The sensor hood on a tractor's mast needs a front plate that looks forward and 35° down. It carries an obstacle camera of 400 g and a warning lamp of 120 g, both mounted behind it. Sizes run up the slope from the lower end of the hood's two side plates, whose outer faces are 157 mm apart. The hood's top sheet meets the plate's plane at 141 mm and is square to it, so water runs down that sheet towards the camera. The camera is centred at 97 mm, with a body 50 × 110 mm, optics that need 30 × 70 mm clear, and M4 threads 48 mm either side. The lamp is centred at 37 mm, with a 48 mm body, a 40 mm beam and M4 threads 32 mm either side. Build 60 a year.

Two light units on a plate whose edges are welded to the hood need no stiffening, so this is a flat laser-cut blank of 2 mm DC01, 157 mm wide to finish flush with the sides.

It is 159 mm long and so stands 18 mm above the hood's top sheet. This upstand stops water that runs down the sheet and sends it off at the sides, not over the camera. It also gives the weld an inside corner to lie in.

The camera looks through a 34 × 76 mm window with 8 mm corner radii, 2 mm clear of the optics above and below and 3 mm at the sides. At the corners only 0.2 mm is left, less than the 0.25 mm that the camera can shift in its screw holes, so the window's corner radii must be cut to 4 mm before the plate is made; that leaves 1.8 mm. The lamp has a 42 mm hole, smaller than its 48 mm body, so the body seats against the plate. Four 4.5 mm holes take the M4 screws from the front, which keeps both units removable once the hood is welded. The plate is powder coated after welding.

CAD program (CadQuery, mm):

```python
"""Hood face. X runs up the slope, and the plate's lower end lies at X = 411.3; Y = 0 is its middle and Z = 0 its front face."""

from math import cos, radians, sin
import cadquery as cq

RIGHT, LEFT = -1, 1
SIDES = (RIGHT, LEFT)
CLEAR = {3: 3.4, 4: 4.5, 5: 5.5, 6: 6.6, 8: 9, 10: 11, 12: 13.5}  # ISO 273 medium
FIT = 1.5
POST_TOP = 1806
ARM_ANGLE = 55
HEAD_HALF = 75
HEAD_FRONT = 552
HEAD_DEPTH = 284
HEAD_FLOOR = 1983
HOOD_T = 2
HOOD_HALF = HEAD_HALF + FIT


def sind(a):
    return sin(radians(a))


def cosd(a):
    return cos(radians(a))


def along_at(z, below=0):
    return (z - POST_TOP + below * cosd(ARM_ANGLE)) / sind(ARM_ANGLE)


CAMERA = (508, 0)
BLUE_SPOT = (448, 0)
CAMERA_HOLES, BLUE_SPOT_HOLES = [(CAMERA[0], s * 48) for s in SIDES], [(BLUE_SPOT[0], s * 32) for s in SIDES]
FACE_SCREWS = CAMERA_HOLES + BLUE_SPOT_HOLES


def window(at, width, height, radius, depth=20):
    return (
        cq.Workplane("XY", origin=(*at, 0))
        .box(width, height, 2 * depth)
        .edges("|Z")
        .fillet(radius)
    )


low = along_at(HEAD_FLOOR - 3, HEAD_DEPTH)
result = (
    cq.Workplane("XY", origin=((HEAD_FRONT + 18 + low) / 2, 0, -HOOD_T))
    .box(HEAD_FRONT + 18 - low, 2 * (HOOD_HALF + HOOD_T), HOOD_T, centered=(True, True, False))
    .edges("|Z")
    .fillet(3)
    .cut(window(CAMERA, 34, 76, 8))
    .faces(">Z")
    .workplane(origin=(0, 0, 0))
    .pushPoints([BLUE_SPOT])
    .hole(42)
    .pushPoints(FACE_SCREWS)
    .hole(CLEAR[4])
)
```
